- Seals the lid of a connector box at the foot of a welding robot; 400 a year.
- Datum: the lower left corner of the box's rim, seen from inside the box.
- Rim: machined flat, 140 mm wide and 134 mm high, corners of 3 mm radius.
- Mouth: from 6 to 132 mm across and from 6 to 128 mm up, corners of 16 mm radius.
- Lid: flat steel sheet, 3 mm thick, of the same outline. Four M4 screws hold it, at 6 and 134 mm across and 6 and 128 mm up.
- The box holds a circuit board, so dust and splashing water must stay out (IP54).
- The lid comes off for service, and the seal should be used again.

Four corner screws have to press a 3 mm lid along sides of up to 128 mm between them. A hard seal would bow the lid and leak in the middle. Solid EPDM of 60 Shore A, with a modulus of about 3.6 MPa, is too hard. Friction on its faces keeps a strip 6 mm wide and 2 mm thick from spreading, and makes it up to 4.3 times as stiff: squeezed by a fifth, it pushes back with up to 3.1 MPa, or 19 N on each millimetre. Half the lid, taken as a steel beam 67 mm wide, would bow by about 2 mm under that. The push eases as the lid bows, but a beam on so stiff a bed keeps none of the 0.4 mm of squeeze midway between the screws. Closed-cell EPDM pushes back with only about 0.06 MPa, which bows the lid by 0.04 mm. The robot's list of pieces gives this gasket as plain EPDM rubber, which must be changed to closed-cell EPDM. Since the rim is machined flat, a thin sheet of it is enough: 2 mm, squeezed to about 1.6 mm, or a fifth. The screws are turned down only until the lid stands 1.6 mm off the rim, and thread locker keeps them there.

EPDM springs back after the lid has been off, and it withstands damp and ageing.

The gasket covers the whole rim, 6 mm wide on three sides and 8 mm on the fourth. Its window has the mouth's 16 mm corners, which leave unbroken rubber round the four 4.5 mm screw holes. The screws also hold it in place, so it needs no glue. It is laser cut, without a tool.

The part in build123d (millimetres):

```python
"""Box gasket, laid flat from z = 0 up; the datum, the rim's lower left corner, lies at x = -160, y = 26.

FLATS also lists other flat pieces of the robot, which aren't made here.
"""

from build123d import *

ELBOW_UP = 170
X, Y, Z = Vector(1, 0, 0), Vector(0, 1, 0), Vector(0, 0, 1)
A4 = Z * ELBOW_UP
CLEAR = {3: 3.4, 4: 4.5, 5: 5.5, 6: 6.6, 8: 9, 10: 11}


def plane(origin, way):
    """The plane at origin that looks along way; its y is upward where it can be."""
    way = Vector(way).normalized()
    return Plane(Vector(origin), x_dir=X if abs(way.Z) > 0.999 else Z.cross(way), z_dir=way)


def outline(points, on=Plane.XY):
    """A polygon; a third number rounds that corner."""
    with BuildSketch(on) as sketch:
        with BuildLine():
            Polyline(*[p[:2] for p in points], close=True)
        make_face()
        for p in points:
            if len(p) > 2:
                fillet(sketch.vertices().sort_by_distance((p[0], p[1], 0))[0], p[2])
    return sketch.sketch


def panel(u0, u1, v0, v1, radius=0):
    return [(u, v, radius) if radius else (u, v) for u, v in ((u0, v0), (u1, v0), (u1, v1), (u0, v1))]


WALL = 8
HEAD_WALL = A4 - Y * 130
ROLL_MOTOR_AT = HEAD_WALL + Vector(93, 0, -23)
BELT_ROOM, HATCH_X, HATCH_HALF = (-164, -138), 135, 28
HATCH_WINDOW = panel(*BELT_ROOM, ROLL_MOTOR_AT.Z - HATCH_HALF, ROLL_MOTOR_AT.Z + HATCH_HALF, 6)
HATCH_OUTLINE = panel(BELT_ROOM[0] - 7, BELT_ROOM[1] + 7, ROLL_MOTOR_AT.Z - HATCH_HALF - 13, ROLL_MOTOR_AT.Z + HATCH_HALF + 13, 8)
HATCH_SCREWS = [Vector(HATCH_X, sum(BELT_ROOM) / 2, ROLL_MOTOR_AT.Z + side * (HATCH_HALF + 6.5)) for side in (1, -1)]
ROOT_WEB = 328
TUNNEL_END = 448
TUNNEL_X = 37
TUNNEL_Z = (25, 92)
TUNNEL_ROOM, TUNNEL_MOUTH = (panel(22 - TUNNEL_END, -ROOT_WEB - lip, 29.5, 86.5, 4) for lip in (1, 8))
CAP_HEEL = Vector(TUNNEL_X + 4, -ROOT_WEB - 2)
TUNNEL_R = 24
CAP_Z = (18, TUNNEL_Z[1])
CAP_EDGE = 5
CAP_LAND = [(-TUNNEL_END, CAP_Z[0] - 1, CAP_EDGE), (CAP_HEEL.Y + 1, CAP_Z[0] - 1, 3), (CAP_HEEL.Y + 1, CAP_Z[1], 3), (-TUNNEL_END, CAP_Z[1], TUNNEL_R)]
BOX_X, BOX_Z, BOX_RIM, BOX_WALL, LID_T, GASKET_T, GASKET_ROOM = (-160, -20), (26, 160), 300, 6, 3, 2, 1.6  # a gasket is squeezed to GASKET_ROOM
BOX_BACK, BOX_ROOM = BOX_RIM + GASKET_ROOM + LID_T, (BOX_X[0] + BOX_WALL, BOX_X[1] - WALL, BOX_Z[0] + BOX_WALL, BOX_Z[1] - BOX_WALL)
BOX_OUTLINE, BOX_MOUTH = panel(*BOX_X, *BOX_Z, 3), panel(*BOX_ROOM, 16)
LID_SCREWS = [Vector(x, BOX_RIM, z) for x in (BOX_X[0] + 6, BOX_X[1] - 6) for z in (BOX_Z[0] + 6, BOX_Z[1] - 6)]
BOARD_HOLES = [(u, v) for u in (-52, 52) for v in (-44, 44)]
STANDOFF = 10
BOARD_AT = plane((sum(BOX_X) / 2, BOX_BACK - STANDOFF, sum(BOX_Z) / 2), -Y)
STANDOFFS = [BOARD_AT.from_local_coords((u, v, -STANDOFF)) for u, v in BOARD_HOLES]
STANDOFF_HOLE = 4.2
LID_HOLES, HATCH_HOLES = [(p.X, p.Z, CLEAR[4]) for p in LID_SCREWS], [(p.Y, p.Z, CLEAR[4]) for p in HATCH_SCREWS]
FLATS = {"box_lid": (BOX_OUTLINE, LID_HOLES + [(p.X, p.Z, STANDOFF_HOLE) for p in STANDOFFS], (), LID_T), "box_gasket": (BOX_OUTLINE, LID_HOLES, BOX_MOUTH, GASKET_T),
         "belt_hatch": (HATCH_OUTLINE, HATCH_HOLES, (), LID_T), "hatch_gasket": (HATCH_OUTLINE, HATCH_HOLES, HATCH_WINDOW, GASKET_T),
         "cap_gasket": (CAP_LAND, (), TUNNEL_MOUTH, 6)}


def pierced(points, round_holes=(), window=()):
    with BuildSketch() as blank:
        add(outline(points))
        for x, y, d in round_holes:
            with Locations((x, y)):
                Circle(d / 2, mode=Mode.SUBTRACT)
        if window:
            add(outline(window), mode=Mode.SUBTRACT)
    return blank.sketch


name = "box_gasket"

with BuildPart() as sheet:
    extrude(pierced(*FLATS[name][:3]), FLATS[name][3], dir=Z)

result = sheet.part
```
